Each blade of a small helicopter gets its pitch through a link from the swashplate. Both blades must be set to fly in the same plane, by hand and in the field, so the link's length must change without taking it off.

- Ends: plastic ball eyes, whose balls are 68 mm apart at the nominal setting. Each eye's shank ends 16 mm from its ball's centre.
- Threads in the eyes: M3, 9 mm deep, right-hand below and left-hand above. Use 8 mm.
- A thin M3 lock nut, drawn 1.5 mm thick but up to 1.8 mm as bought, sits against the lower eye.
- Leave 1.5 mm of adjustment at each end.
- Load: 17 N each way, once a turn at 1,600 rpm; 370 N in a jam.
- Outdoors. 300 a year.

Threads of opposite hand make this a turnbuckle: one turn moves both eyes by 0.5 mm, so the length changes by 1 mm while both stay connected.

The threads are only M3 and the load reverses with every turn of the rotor, so the rod is tempered 42CrMo4. In a jam, 370 N on a 4.5 mm² thread core gives about 82 MPa. It is sawn from 6 mm bar, and its ends are reduced and threaded. Outdoors it would rust, so it is blackened and must be kept oiled.

The lower stud is 7.5 + 1.8 + 1.5 + 1 = 11.8 mm long, for eye, thickest nut, adjustment and thread run-out. The upper one has no nut and is 10 mm. Each runs into the barrel over a 1.5 mm cone, not a sharp step. The rod is 51 mm long in all. A 2 mm cross hole midway between the balls takes a pin to turn it.

The last 1 mm before each cone is run-out, without full thread. Studs of 11 and 9.5 mm, which allow neither for that nor for a 1.8 mm nut, leave only 0.2 mm to shorten the link at the lower end and 0.5 mm at the upper one. Each eye holds 7.5 mm of thread instead of 8, because 8 + 1.5 mm doesn't go into 9: with 8 mm in it, a stud bottoms after 1 mm. With the link let out by 1.5 mm at each end, 6 mm is left, where 370 N shears the plastic at about 7 MPa, which it bears easily. These eyes can't give both the 8 mm of thread and the 1.5 mm of adjustment that the brief asks for. I chose the adjustment, and the lead engineer must confirm the 7.5 mm.

CAD program (build123d, mm):

```python
"""Pitch rod. A turnbuckle that tracks its blade, 1.6 degrees a turn, by a pin in the cross hole; z = 0 is the lower ball's centre."""

from build123d import *

SWASH_Z = 235.5
EYE_L = 16
ROD_D = 6
STUD_L = 7.5  # in each eye; its thread is 9 deep, which leaves room for the adjustment
NUT_T, ADJUST = 1.8, 1.5  # a pitch rod's lock nut at its thickest, and the free full thread at each of its ends
RUN_OUT = 1  # the end of each stud's thread, before the cone
PITCH_BALL_Z = 303.5
X = Vector(1, 0, 0)


def facing(at, way):
    """A place whose z points that way."""
    return Plane(at, z_dir=way).location


PITCH_ROD_L = PITCH_BALL_Z - SWASH_Z


def outline(points, radius=0):
    """A polygon with rounded corners; a third number in a point is that corner's own radius."""
    area = sum(a[0] * b[1] - b[0] * a[1] for a, b in zip(points, points[1:] + points[:1]))
    points = points if area > 0 else points[::-1]
    with BuildSketch(mode=Mode.PRIVATE) as shape:
        Polygon(*[p[:2] for p in points], align=None)
        for p in points:
            if r := (p[2] if len(p) > 2 else radius):
                fillet(shape.vertices().sort_by_distance((*p[:2], 0))[0], r)
    return shape.sketch


def spin(profile, axis=Axis.Z, mode=Mode.ADD):
    """Revolves (radius, length) points about X or Z."""
    flat = Plane.XZ * outline(profile) if axis == Axis.Z else outline([(p[1], p[0], *p[2:]) for p in profile])
    revolve(flat, axis, mode=mode)


def drill(profile, at, way):
    """Takes a tool of that profile out at a point, or at each of a list of points."""
    tool = Solid.revolve((Plane.XZ * outline(profile)).face(), 360, Axis.Z)
    with Locations(*[facing(p, way) for p in (at if isinstance(at, list) else [at])]):
        add(tool, mode=Mode.SUBTRACT)


def bore(at, way, d, depth, chamfer_by=0):
    """A flat-ended hole from a point on a face, with a lead-in or a countersink."""
    mouth = [(d / 2 + chamfer_by, 0), (d / 2, chamfer_by)] if chamfer_by else [(d / 2, 0)]
    drill([(0, 0), *mouth, (d / 2, depth), (0, depth)], at, way)


ROD_STUDS = (STUD_L + NUT_T + ADJUST + RUN_OUT, STUD_L + ADJUST + RUN_OUT)  # their lengths, right-hand below and left-hand above

end = lambda z, way, stud: [(0, z), (1.1, z), (1.5, z + way * 0.4), (1.5, z + way * stud), (ROD_D / 2, z + way * (stud + 1.5))]
with BuildPart() as rod:
    spin(end(EYE_L - STUD_L, 1, ROD_STUDS[0]) + end(PITCH_ROD_L - EYE_L + STUD_L, -1, ROD_STUDS[1])[::-1])
    bore((-ROD_D, 0, PITCH_ROD_L / 2), X, 2, 2 * ROD_D)

result = rod.part
```
